Inside each column of an X-ray room a steel counterweight of up to 57 kg runs up and down beside the patient. These parts guide it at its top and bottom ends.

- Chamber: extruded aluminium, 176 x 79 mm inside, corner radius 1, unlubricated.
- Weight: 172 x 76 mm. Each end has M5 threads at ±25 mm on the long centre line; the top end also has M8 threads at ±55 mm.
- Two rope studs, M8 with 11 mm hexagons, screw into the top end through the part. They reach their threads with up to 6 mm between.
- Motion: 1500 mm stroke at 150 mm/s, hanging free, so side force is slight. It must not rattle or score the aluminium.
- 480 a year, one kind for both ends.

Steel must not touch the bare aluminium, and nobody will grease the chamber. Acetal slides dry and quietly. A flat plate does the whole job, so it is laser-cut from 6 mm sheet and then countersunk.

The outline is 174.6 x 77.6 mm, which leaves 0.7 mm of play on every side. It stands 1.3 mm proud of the weight on the short sides and 0.8 mm on the long ones, so the plastic always touches first. The corners have a 2 mm radius, to clear those of the chamber.

Two countersunk M5 screws hold it with their heads sunk. The two 9 mm holes let the rope studs through to the steel, so the ropes pull on the weight and not on the plastic. At the lower end these holes stay empty, which is cheaper than a second kind of part.

CAD program (build123d, mm):

```python
"""Weight shoe."""

from functools import cache
from typing import NamedTuple
from build123d import *

CLEAR = {3: 3.4, 3.5: 4, 4: 4.5, 5: 5.5, 6: 6.6, 8: 9, 10: 11}  # ISO 273
SINK = 2.24  # ISO 10642 head, in diameters
COLUMN_D = 200
COLUMN_WALL = 5
WEB_Y = (6.5, 16)
PORT_X = 98
PORT_BOSS = 10
SHOE_T = 6
SHOE_PLAY = 0.7
WEIGHT_Y = (WEB_Y[1] + COLUMN_D / 2 - COLUMN_WALL) / 2
ROPE_X = 55
X, Y, Z = Vector(1, 0, 0), Vector(0, 1, 0), Vector(0, 0, 1)
SIDES = (-1, 1)
CUT = Mode.SUBTRACT
FROM_BASE = (Align.CENTER, Align.CENTER, Align.MIN)


def aim(point, way):
    """A place whose z axis points along way."""
    return Location(Plane(point, x_dir=Y if abs(way.X) > 0.9 else (X - way * way.X).normalized(), z_dir=way))


class Screws(NamedTuple):
    """Like screws. Each place lies under a head, the shank along its -z. The thread starts after grip and runs through wall, or is blind."""

    kind: str
    d: float
    length: float
    grip: float
    wall: float
    places: list

    @property
    def name(self):
        if self[:2] in NUT_SIZES:
            return f"{self.kind} M{self.d}"
        return f"{self.kind} M{self.d}x{self.length}".replace("Tapping screw M", "Tapping screw ")

    def at(self, *frames):
        return self._replace(places=[frame * place for frame in frames for place in self.places])

    def within(self, frame):
        return self.at(frame.inverse())

    def only(self, *which):
        return self._replace(places=[self.places[k] for k in which])

    def __add__(self, other):
        return self._replace(places=self.places + other.places)


SUNK = "Countersunk screw"
ROPE_END = "Rope end"
HEX_NUT, THIN_NUT, NYLON_NUT = "Nut", "Thin nut", "Nylon nut"
NUT_SIZES = {(HEX_NUT, 8): (13, 6.8), (THIN_NUT, 5): (8, 2.5), (THIN_NUT, 8): (13, 4), (THIN_NUT, 16): (24, 8), (THIN_NUT, 20): (30, 10), (NYLON_NUT, 5): (8, 6.2), (NYLON_NUT, 6): (10, 7)}  # flats, height
BLIND = 0


def screws(kind, d, length, grip, wall, way, points):
    return Screws(kind, d, length, grip, wall, [aim(p, -way) for p in points])


def down(depth):
    return Pos(0, 0, -depth) * Rot(180, 0, 0)


def clearance(*patterns):
    """Plain or countersunk holes for the patterns' shanks."""
    for s in patterns:
        with Locations(*(p * down(-1) for p in s.places)):
            Cylinder(CLEAR[s.d] / 2, s.grip + 1, align=FROM_BASE, mode=CUT)
        if s.kind == SUNK:
            with Locations(*(p * down(0) for p in s.places)):
                Cone(SINK * s.d / 2, CLEAR[s.d] / 2, (SINK * s.d - CLEAR[s.d]) / 2, align=FROM_BASE, mode=CUT)


WEIGHT_ROPE_ENDS = screws(ROPE_END, 8, 20, SHOE_T, BLIND, -Z, [(side * ROPE_X, 0, 0) for side in SIDES])
SHOE_SCREWS = screws(SUNK, 5, 16, SHOE_T, BLIND, -Z, [(side * 25, 0, 0) for side in SIDES])


@cache
def make_weight_shoe():
    with BuildPart() as shoe:
        with BuildSketch():
            RectangleRounded(2 * (PORT_X - PORT_BOSS - SHOE_PLAY), 2 * (WEIGHT_Y - WEB_Y[1] - SHOE_PLAY), 2)
        extrude(amount=-SHOE_T)
        clearance(WEIGHT_ROPE_ENDS, SHOE_SCREWS)
    return shoe.part


result = make_weight_shoe()
```
